We need the shelf at the front of a driverless vehicle. It carries a laser scanner and backs a curved safety bumper.

Datum: the middle of the cabinet's front face, y rearward, at the shelf's top.
- Bumper: back radius 650, foremost at y = -118, over 55 degrees. A 3 mm rim behind it, 32 high, is welded under the shelf and follows the same curve, then both cheeks at x = ±325.
- Scanner: M5 screws from below at x = ±26, y = -86 and -42.
- Four gussets stand on the shelf at x = ±110 and ±270, from y = 5 to 35.
- The cabinet's side walls begin at y = 4.5. Inside them, two plates stand with their inner faces at x = ±316 from y = 20; they are welded on from outside, after the shelf, and close against its edges.

The shelf carries about 3 kg. Driving against an obstacle pushes the bumper back with 1.2 kN, 16 mm below the shelf. It will be labelled against standing. 100 a year.

The push lies almost in the shelf's own plane, so a flat plate does the job. The 16 mm offset makes 19 N m at the gussets. Only the four gussets take it, and the plate bends over about 30 mm to either side of each, as far as a gusset is long: 240 mm in all, 3.04 mm thick, which makes about 52 MPa. The 3 kg, some 100 mm ahead, add 8 MPa. A post that loaded a single gusset would make about 216 MPa, still under the steel's yield of 235 MPa.

I cut it from S235 by laser and leave it flat; the rim welded underneath stiffens the curved edge. The front follows the 650 radius over 56 degrees. A short straight then leads to each cheek, whose corner is rounded to 6 mm to match the rim's bend.

At y = 1.5 the outline steps in from ±325 to ±316. The wide part stops 3 mm short of the cabinet's walls, and the narrow part runs back between the inner plates to y = 35, under the gussets' full length.

Four 5.5 mm holes take the scanner's screws. The plate is powder coated with the frame.

CAD program (CadQuery, mm):

```python
"""Nose ledge; z = 0 is its underside, 3.04 below the brief's datum."""

from math import cos, radians, sin, tan
import cadquery as cq

SKIN = 1.52
THICK = 3.04
RELIEF = 1.5  # an edge stands this far back from a bend
CLEAR = {3: 3.4, 4: 4.5, 5: 5.5, 6: 6.6, 8: 9}  # clearance holes
WELD_ROOM = 3  # between two weldments
WIDTH = 650
HALF = WIDTH / 2
NOSE = 118
NOSE_R = 650
NOSE_CENTRE = NOSE_R - NOSE
NOSE_ARC = 56  # a short flat lies between the rolled arc and each cheek's bend
LEDGE_EAR, LEDGE_BACK = 2 * SKIN + RELIEF - WELD_ROOM, 35
SCANNER_Y = -68
SCANNER_SCREWS = [(x, SCANNER_Y + y) for x in (-26, 26) for y in (-18, 26)]
FRAME_INSET = 9  # from the cabinet's outer faces in to the inner plates
FRAME_X = HALF - FRAME_INSET

end_x = NOSE_R * sin(radians(NOSE_ARC / 2))
end_y = NOSE_CENTRE - NOSE_R * cos(radians(NOSE_ARC / 2))
cheek = end_y + (HALF - end_x) * tan(radians(NOSE_ARC / 2))

# The nose seen from above: an arc between the body's two sides.
nose = (
    cq.Workplane("XY")
    .moveTo(end_x, end_y)
    .lineTo(HALF, cheek)
    .lineTo(HALF, LEDGE_EAR)
    .lineTo(-HALF, LEDGE_EAR)
    .lineTo(-HALF, cheek)
    .lineTo(-end_x, end_y)
    .threePointArc((0, -NOSE), (end_x, end_y))
    .close()
    .extrude(THICK)
    .edges("|Z")
    .filter(lambda e: abs(e.Center().y - cheek) < 0.01)
    .fillet(2 * THICK)
)

back = (
    cq.Workplane("XY", origin=(0, LEDGE_EAR, 0))
    .box(2 * FRAME_X, LEDGE_BACK - LEDGE_EAR, THICK, centered=(True, False, False))
)

ledge = (
    nose.union(back)
    .faces(">Z")
    .workplane(origin=(0, 0, 0))
    .pushPoints(SCANNER_SCREWS)
    .hole(CLEAR[5])
)

result = ledge
```
